Each of the two cylinders in a hydraulic lift table pushes the scissors up through an eye on its rod. The eye sits between two steel lugs, and needs a pin.

From the middle of the eye, the same to both sides:

- Two flanged, lined bushes of 30 mm bore fill the eye. Each reaches from 1 to 27 mm and runs dry.
- The lugs are 12 mm thick, from 27.5 to 39.5 mm, with 30.2 mm holes. An M6 set screw in each points at the pin and keeps it from turning.
- The pin goes in from the side once the cylinder is in place, and must come out again for service.

The eye swings about 84° on the pin during a lift. The push is 38.5 kN at each of 100,000 lift-offs, and 53 kN with 1500 kg on the deck. The table stands in dry, dusty rooms. 600 pins are needed a year.

Held at both sides, the pin is loaded mildly. Each lug takes 26.5 kN at most, 19.5 mm from the middle of the nearer bush. That is 0.52 kN m, or about 195 N/mm² in a 30 mm pin. C45 carries this, and can be hardened for the dry bushes.

The pin is a straight bar, turned, ground to 29.92 mm, hard-chromed and ground again to 29.96 mm. It has no head, so it can go in from either side. A circlip at each end holds it. The grooves start 39.8 mm from the middle, 0.3 mm outside the lugs, so the clips go on without force. They lie outside the loaded length.

At 90 mm overall, 3.6 mm of steel stands behind each groove to back the clip. The ends have 1 mm chamfers to find the bushes.

It is hardened between the grooves, where the bushes run. The chrome keeps rust off, as there is no grease to do so. Zinc plating is too soft to run in dry bushes: the swinging eye rubs it off, and their lining then wears several times as fast as on bare steel. The chrome is 0.02 mm thick after grinding, and covers the pin from end to end, so that it needs no second plating. Grooves and chamfers are cut last, through the chrome, and stay bare like the end faces. Nothing runs there, and the rooms are dry. The model shows the steel without its chrome.

The model, in FreeCAD:

```python
"""Clevis pin."""

import FreeCAD as App
import Part
from FreeCAD import Vector

ARM_W = 50
PIN_D = 30
PIN_PLAY = 0.04
CHROME = 0.02
END_PLAY = 0.5
BUSH = (PIN_D, 34, 26, 42, 2)  # bore, seat, length, flange, wall
PIN_GROOVE = (28.6, 1.6)
BUSHED_HALF = ARM_W / 2 + BUSH[4]
LUG_T = 12
LUG_Y = BUSHED_HALF + END_PLAY + LUG_T / 2
CLEVIS_L, CLEVIS_CLIP = 90, LUG_Y + LUG_T / 2 + 0.3


def turned(*profile):
    """The outline (r, z), turned about z."""
    points = [Vector(x, 0, z) for x, z in profile]
    face = Part.Face(Part.makePolygon(points + points[:1]))
    return face.revolve(Vector(0, 0, 0), Vector(0, 0, 1), 360)


def groove(r, start, size):
    """The four corners of a groove (diameter, width) in a turned outline."""
    return [(r, start), (size[0] / 2, start), (size[0] / 2, start + size[1]), (r, start + size[1])]


r, end = (PIN_D - PIN_PLAY) / 2 - CHROME, CLEVIS_L / 2  # the chrome brings the pin to size

result = turned((0, -end), (r - 1, -end), (r, 1 - end), *groove(r, -CLEVIS_CLIP - PIN_GROOVE[1], PIN_GROOVE), *groove(r, CLEVIS_CLIP, PIN_GROOVE), (r, end - 1), (r - 1, end), (0, end))
Part.show(result)
```
